- Rear half of the skin round a robot's square tower; a front half meets it at the middle.
- Datum: the tower's axis, halfway between two plates that are 502 mm apart. The plates are 380 mm square with 30 mm corners. All gaps to plates and front half are 2 mm, closed by rubber.
- Posts with M5 slot nuts have their outer faces at x ±188.5 mm, centred 140 mm behind the axis.
- An equipment panel, 370 × 440 mm, faces the rear 125 mm behind the axis. Hands need an opening of at least 240 × 300 mm to it, with a sealed door.
- Four 22 mm panel switches, one a stop button, reach up to 46 mm inward. They belong about 1 m above the floor; the datum is at 784 mm.
- Pressing the stop button takes up to 50 N.
- Dust, splashes, ammonia. 60 a year.

At 60 a year a bent sheet needs no tool of its own. The shell is 5052-H32, 1.5 mm thick, laser-cut flat with all its holes. Both corners are then rolled to the plates' 30 mm radius, and it is powder-coated. It is 498 mm high, which leaves the 2 mm gaps, and its sides lie on the posts with two 5.5 mm screw holes each.

The door opening is 268 × 344 mm, centred 36 mm below the middle. This leaves a band 113 mm high above it for the switches, whose holes are at +200 mm, 984 mm above the floor. Fourteen holes round the opening take pressed M4 nuts, spaced closely enough to squeeze a door seal evenly.

The band is the soft spot. Fixed at the corners over 320 mm, it gives about 4 mm under 50 N, more as the corners flex, with about 60 MPa at the section through the stop button's hole. It feels springy but returns.

CAD program (CadQuery, mm):

```python
"""Rear shell."""

import cadquery as cq

SKIN = 1.5
BODY_W, BODY_R, BODY_Z, BODY_TOP, PLATE = 380, 30, 525, 1043, 8
SEAM = 2
UPPER_Y = 140
BASE_TOP, ROOF_Z = BODY_Z + PLATE, BODY_TOP - PLATE
BODY_H = ROOF_Z - BASE_TOP
BODY_SCREW_RISE = 200
SHELL_H = BODY_H - 2 * SEAM
DOOR_W, DOOR_H, DOOR_DROP, DOOR_LAP, SWITCH_RISE, SWITCH_HOLE = 304, 380, 36, 18, 200, 22.3
CLEARANCE = {3: 3.4, 4: 4.5, 5: 5.5, 6: 6.6, 8: 9}
CLINCH = {4: (5.4, 7.9, 2), 5: (6.4, 8.7, 2), 6: (8.7, 11, 4)}  # shank, body, height
DOOR_BOLTS = [(i * (DOOR_W - DOOR_LAP) / 6, k * (DOOR_H - DOOR_LAP) / 4) for i in (-3, -1, 1, 3) for k in range(-2, 3) if abs(i) == 3 or abs(k) == 2]
START_X, KEY_X, ISOLATOR_X = 70, -70, -125  # beside the stop button, as seen from behind
SWITCH_ROW = [(x, SWITCH_RISE) for x in (0, START_X, KEY_X, ISOLATOR_X)]


def shell(width, radius, height, screw_y, screw_rise):
    """Half of a rounded square tube, its face toward -y, with screw holes in both cheeks."""
    half = (
        cq.Workplane("XY", origin=(0, -width / 2, 0))
        .box(width, (width - SEAM) / 2, height, centered=(True, False, True))
        .edges("|Z and <Y")
        .fillet(radius)
        .faces(">Y or |Z")
        .shell(-SKIN)
    )
    screws = (
        cq.Workplane("YZ")
        .pushPoints([(-screw_y, -screw_rise), (-screw_y, screw_rise)])
        .circle(CLEARANCE[5] / 2)
        .extrude(width, both=True)
    )
    return half.cut(screws)


window = (
    cq.Workplane("XZ")
    .center(0, -DOOR_DROP)
    .rect(DOOR_W - 2 * DOOR_LAP, DOOR_H - 2 * DOOR_LAP)
    .extrude(BODY_W)
    .edges("|Y")
    .fillet(10)
)
bolts = (
    cq.Workplane("XZ")
    .center(0, -DOOR_DROP)
    .pushPoints(DOOR_BOLTS)
    .circle(CLINCH[4][0] / 2)
    .extrude(BODY_W)
)
switches = (
    cq.Workplane("XZ")
    .pushPoints(SWITCH_ROW)
    .circle(SWITCH_HOLE / 2)  # IEC 60947-5-1, 22 mm
    .extrude(BODY_W)
)

result = (
    shell(BODY_W, BODY_R, SHELL_H, UPPER_Y, BODY_SCREW_RISE)
    .cut(window)
    .cut(bolts)
    .cut(switches)
)
```
